- Job: add weight low at the front of a 3.4 kg bench instrument, so that a push on its high rear screen doesn't tip it backward.
- Weight: about 0.4 kg in each of two places, centred 142 mm ahead of the rear feet.
- Stands on a flat plastic floor 2.5 mm thick. The floor has two 4.5 mm holes, 30 mm apart across the instrument, open from below. The weight is centred on them.
- Room above the floor: 64 mm across, 27 mm front to back, 40 mm high.
- Must not shift when the instrument is carried or knocked.
- Dry indoor air, 15 to 35 °C; never seen by the user.
- 6,000 a year.

The room holds 69 cm³. Filled with aluminium it would weigh under 0.2 kg, so the block needs a heavier metal, and steel is a cheap one. A plain piece of S235 flat bar, 60 x 25 x 36 mm, is 54 cm³ and weighs 0.42 kg. It leaves 2 mm free front to back and 4 mm in the other two directions.

Nothing about the job asks for a shape, so I saw it from bar and only drill and tap it. Two M4 threads, 30 mm apart in the underside, take screws from below through the floor. The thread is 7 mm deep in an 8.5 mm hole. An M4 x 8 screw passes the 2.5 mm floor and engages 5.5 mm, so it can't bottom before it clamps. Two screws also stop the block turning. Zinc plating keeps the sawn faces from rusting.

The part in build123d (millimetres):

```python
"""Ballast."""

import math
from build123d import *

BALLAST = (60, 25, 36)
BALLAST_PITCH = 30
MIN = (Align.CENTER, Align.CENTER, Align.MIN)


def tan(degrees):
    return math.tan(math.radians(degrees))


def pin(d, z0, z1, at=(0, 0), taper=0):
    """A round of that size at z0, which narrows toward z1."""
    h = abs(z1 - z0)
    solid = Solid.make_cone(d / 2, d / 2 - h * tan(taper), h) if taper else Solid.make_cylinder(d / 2, h)
    return Pos(*at, z0) * Rot(180 * (z1 < z0), 0, 0) * solid


def drilled(d, z0, z1, at=(0, 0)):
    """A blind hole from z0 to z1, which ends in the drill's point."""
    h = abs(z1 - z0)
    return Pos(*at, z0) * Rot(180 * (z1 < z0), 0, 0) * turned((0, 0), (d / 2, 0), (d / 2, h), (0, h + d / 2 / tan(59)))


def turned(*profile):
    with BuildPart() as part:
        with BuildSketch(Plane.XZ):
            Polygon(*profile, align=None)
        revolve()
    return part.part


with BuildPart() as ballast:
    Box(*BALLAST, align=MIN)
    with GridLocations(BALLAST_PITCH, 0, 2, 1):
        add([pin(4, 0, 7), drilled(3.3, 0, 8.5)], mode=Mode.SUBTRACT)  # M4

result = ballast.part
```
